- A million a year, for the cable end of a solar connector, outdoors, V-0.
- It closes a ring of plastic fingers on the cable's seal, by hand and then with a spanner at 3 N m, giving about 940 N of thrust.
- Datum: the housing's rear shoulder, 18.8 across, which stops the nut.
- Housing thread: M16 × 1.5, from 0 to 10. Plain end of 14.0 from 10 to 12.
- Finger ring: 14.0 across from 12 to 14, then 13.6 narrowing to 13.4. Its ends are chamfered at 30 degrees from the axis, from 13.4 across at 25.7 to 12.1 at 26.8.
- With the nut home, the fingers must be pushed in by 1.4 at the start of that chamfer.
- Cables up to 7.4 pass through.
- Room: 25 across, 35 long. Mass: under 10 g.

The nut must hold its thrust without flexing, and at about 5 cm³ it would weigh over 40 g in brass. PA6 with 30% glass brings it to about 7 g.

It is injection moulded on an unscrewing core. The bore behind the thread is therefore 14.3, just under the crests, and still clears the 13.6 fingers. A cone at 30 degrees from the axis then narrows to the 7.8 cable hole, 28 mm from the front. With the nut home, the cone measures about 10.5 where the chamfer starts at 13.4, which pushes the fingers in by 1.44.

Twelve flutes, 0.7 deep, give hand and spanner a grip, and hold the nut while the core unscrews. They narrow rearward by the draft. The outside is 22 across and 29.2 long, leaving over 2 mm of wall outside the thread, except at the coned front end. A hollow 2.4 deep in the rear face evens out the thick wall behind the cone.

The model, in CadQuery:

```python
"""Gland nut."""

import math
import cadquery as cq

DRAFT = 0.5
SLOPE = math.tan(math.radians(DRAFT))
THREAD_D = 16.0
PITCH = 1.5
NUT_D = 22.0
NUT_L = 29.2
NUT_FACE_D = 19.6
NUT_LIP, NUT_FRONT_CONE, NUT_REAR_CONE = 0.6, 2.4, 1.8  # where they end, from the nut's faces
FLUTES, FLUTE_ROOT_D = 12, 20.6
NUT_THREAD_L, NUT_BORE_D, NUT_INSIDE_R = 16.5, 14.3, 0.5
CABLE_HOLE_D, NUT_LAND = 7.8, 1.2
HOLLOW_IN, HOLLOW_OUT, HOLLOW_FLOOR, HOLLOW_L = 11.6, 16.4, (14.0, 16.0), 2.4  # evens the wall behind the cone
CONE = math.tan(math.radians(30))  # the closing cone: the fingers move in by this for each mm of the nut
NUT_MOUTH_D = THREAD_D + PITCH / 2


def half_section(*points):
    """Outline through (x, diameter) points, above the X axis."""
    outline = [(x, d / 2) for x, d in points]
    return cq.Sketch().polygon([*outline, outline[0]])


def round_corners(sketch, radius, *points):
    """Fillets the sketch at these (x, diameter) points."""
    for x, d in points:
        corner = cq.selectors.NearestToPointSelector((x, d / 2, 0))
        sketch = sketch.reset().vertices(corner).fillet(radius)
    return sketch.reset()


hole_x = NUT_L - NUT_LAND
bore_end_d = NUT_BORE_D - 2 * SLOPE * (hole_x - NUT_THREAD_L)

# Twelve shallow flutes, narrowing rearward by the draft
outlines = []
for x in (0, NUT_L):
    ridge, root = (d / 2 - SLOPE * (x - NUT_FRONT_CONE) for d in (NUT_D, FLUTE_ROOT_D))
    outline = cq.Workplane("YZ", origin=(x, 0, 0)).moveTo(ridge, 0)
    for k in range(FLUTES):
        middle, end = (2 * math.pi / FLUTES * (k + f) for f in (0.5, 1))
        outline = outline.threePointArc(
            (root * math.cos(middle), root * math.sin(middle)),
            (ridge * math.cos(end), ridge * math.sin(end)),
        )
    outlines.append(outline.close().val())
nut = cq.Workplane(obj=cq.Solid.makeLoft(outlines, True))

# Inside: thread, bore, closing cone and cable hole. Outside: a cone at each end, and a lip at the front
floor = [(NUT_L - HOLLOW_L, d) for d in HOLLOW_FLOOR]
corners = [(NUT_THREAD_L, THREAD_D), (hole_x - (bore_end_d - CABLE_HOLE_D) / 2 / CONE, bore_end_d)]
section = half_section(
    (0, NUT_MOUTH_D), (PITCH / 2, THREAD_D), corners[0], (NUT_THREAD_L, NUT_BORE_D), corners[1],
    (hole_x, CABLE_HOLE_D), (NUT_L - NUT_LAND / 2, CABLE_HOLE_D), (NUT_L, CABLE_HOLE_D + NUT_LAND),
    (NUT_L, HOLLOW_IN), *floor, (NUT_L, HOLLOW_OUT), (NUT_L, NUT_FACE_D),
    (NUT_L - 2 * NUT_REAR_CONE, 2 * NUT_D - NUT_FACE_D), (2 * NUT_FRONT_CONE - NUT_LIP, 2 * NUT_D - NUT_FACE_D),
    (NUT_LIP, NUT_FACE_D), (0, NUT_FACE_D),
)
section = round_corners(section, NUT_INSIDE_R, *corners, *floor)
turned = cq.Workplane("XY").placeSketch(section).revolve(360, (0, 0, 0), (1, 0, 0))

result = nut.intersect(turned)
```
